The mains cord of a household appliance, 6.5 mm round, must not move when it is pulled with 60 N. This part holds it down inside the base. Take the plane of its two seats as datum: they are 16 mm apart, with the cord midway between them, and accept 2.9 mm screws. Under the cord a fixed ridge, 2.4 mm wide and 8 mm long, ends 1.75 mm below that plane. Low ribs round the seats leave a space of 24.5 × 8.5 mm. The part lies beside live terminals in warm air, and 60,000 are needed a year.

Next to live terminals the plastic must not feed a flame, and a clamp should be tough, so I mould it in PA6 of grade V0.

It is a small bridge: a 24 × 8 mm plate, 2.5 mm thick, with a hump over the cord. The groove has the cord's own 6.5 mm diameter, centred 0.5 mm above the seats, so its roof is at 3.75 mm. From there to the ridge is 3.75 + 1.75 = 5.5 mm, which squeezes the cord by 1 mm once the plate is screwed down on its seats. The seats set the squeeze, not the fitter's torque.

About 2.4 mm of plastic remains over the groove. Two 3.2 mm holes pass the screws. The flat underside is the parting face, so the mould needs no slides. The groove is 0.04 mm a side narrower there than at its centre, and the PA6 springs off the core over that. The 60 N pull is to be tested on the finished joint.

The model, in CadQuery:

```python
"""Cord clamp. A bridge that squeezes the cord onto the fixed ridge under it, by 1 mm in all."""

from math import radians, tan
import cadquery as cq

CORD_D = 6.5
CLAMP_SPAN = 16
CLAMP = (CLAMP_SPAN / 2 + 4, 4, 3)


def slope(degrees):
    return tan(radians(degrees))


def inset(outline, by):
    return tuple(size - by for size in outline)


def rounded(outline):
    """A rounded rectangle from its half length, half width and corner radius."""
    a, b, r = outline
    return cq.Sketch().rect(2 * a, 2 * b).vertices().fillet(r).reset()


def slab(outline, z0, z1, draft=0):
    """The outline at z0, run to z1 and narrowed by the draft."""
    height = z1 - z0
    top = rounded(inset(outline, abs(height) * slope(draft)))
    return (
        cq.Workplane("XY", origin=(0, 0, z0))
        .placeSketch(rounded(outline), top.moved(cq.Location(cq.Vector(0, 0, height))))
        .loft(ruled=True)
    )


def cord_groove(length):
    return (
        cq.Workplane("XZ", origin=(0, 0, 0.5))
        .circle(CORD_D / 2)
        .extrude(length / 2, both=True)
    )


screw_holes = (
    cq.Workplane("XY")
    .rarray(CLAMP_SPAN, 1, 2, 1)
    .circle(1.6)
    .extrude(3, both=True)
)

clamp = (
    slab(CLAMP, 0, 2.5, 2)
    .union(slab((5, 3.5, 1), 2, 6.2, 3))
    .cut(cord_groove(10))
    .cut(screw_holes)
)

result = clamp
```
